Three single cores of a 10 kV cable rise through the floor of a switchgear cubicle. Each is held by an insulating clamp block just above the floor, and this bracket carries the three blocks.

Datum: the cubicle's side wall (2 mm galvanised steel) and its floor.

- The blocks' backs stand 63.5 mm from the wall, their middles 62 mm above the top of the floor plate.
- Along the wall the cores are at -185, -50 and 235 mm from the middle of the cubicle's depth, minus toward its front.
- Each block is 76 mm wide, 25 mm high and 40 mm deep, held by two M8 x 50 bolts, 52 mm apart, put in from the front. The back cannot be reached.
- In a fault the cores push each other along the wall with about 1 kN each.
- The part may not close a steel ring round a single core.
- 200 needed a year.

The bracket has to bridge 63.5 mm of air and offer one straight face for six bolts. A flat bar, 40 x 6 mm, bent into a wide U does that in one piece of mild steel. At 200 a year it needs no tool of its own.

The face is 540 mm long, 60 mm beyond the outer cores at each end. Two legs reach back to the wall and are welded there. The cores pass in front of the U, not through it, so no ring closes round them.

A fault pushes along the face, where the bar is stiffest, and the cores' forces largely cancel there before they reach the legs. The 40 mm height backs the 25 mm blocks fully.

The holes are tapped M8 in the bar itself, since nobody can hold a nut behind it. The bolts have 10 mm left beyond the blocks and use the full 6 mm of thread. The bends have 8 mm inside radius.

The part in CadQuery (millimetres):

```python
"""Cleat bracket. x = 0 on the face that carries the blocks, with the wall at x = 63.5; y runs along the wall; z = 0 at the blocks' middles, 62 above the floor plate."""

import cadquery as cq


def about(size, middle=0):
    return middle - size / 2, middle + size / 2


def grid(first, second):
    return [(a, b) for a in first for b in second]


FRAME_T = 2
MV_WIDE = 375
CORES_X, CORES_Y = 110, (-185, -50, 235)  # middles of the cores: from the cubicle's middle toward the wall, and along the wall
CLEAT = 24
CLEAT_BOLTS = about(52)
BRACKET_T = 6
BAR_BEND = 8

side, ends = MV_WIDE / 2 - FRAME_T - CORES_X - CLEAT / 2, (CORES_Y[0] - 60, CORES_Y[-1] + 60)
length, middle = ends[1] - ends[0], sum(ends) / 2

bracket = (
    cq.Workplane("XY", origin=(0, middle, 0))
    .box(side, length, 40, centered=(False, True, True))
    .edges("|Z and <X")
    .fillet(BAR_BEND + BRACKET_T)
)
inside = (
    cq.Workplane("XY", origin=(BRACKET_T, middle, 0))
    .box(side - BRACKET_T, length - 2 * BRACKET_T, 40, centered=(False, True, True))
    .edges("|Z and <X")
    .fillet(BAR_BEND)
)
bolts = (
    cq.Workplane("YZ")
    .pushPoints([(y + off, 0) for y, off in grid(CORES_Y, CLEAT_BOLTS)])
    .circle(8 / 2)
    .extrude(BRACKET_T)
)

result = bracket.cut(inside).cut(bolts)
```
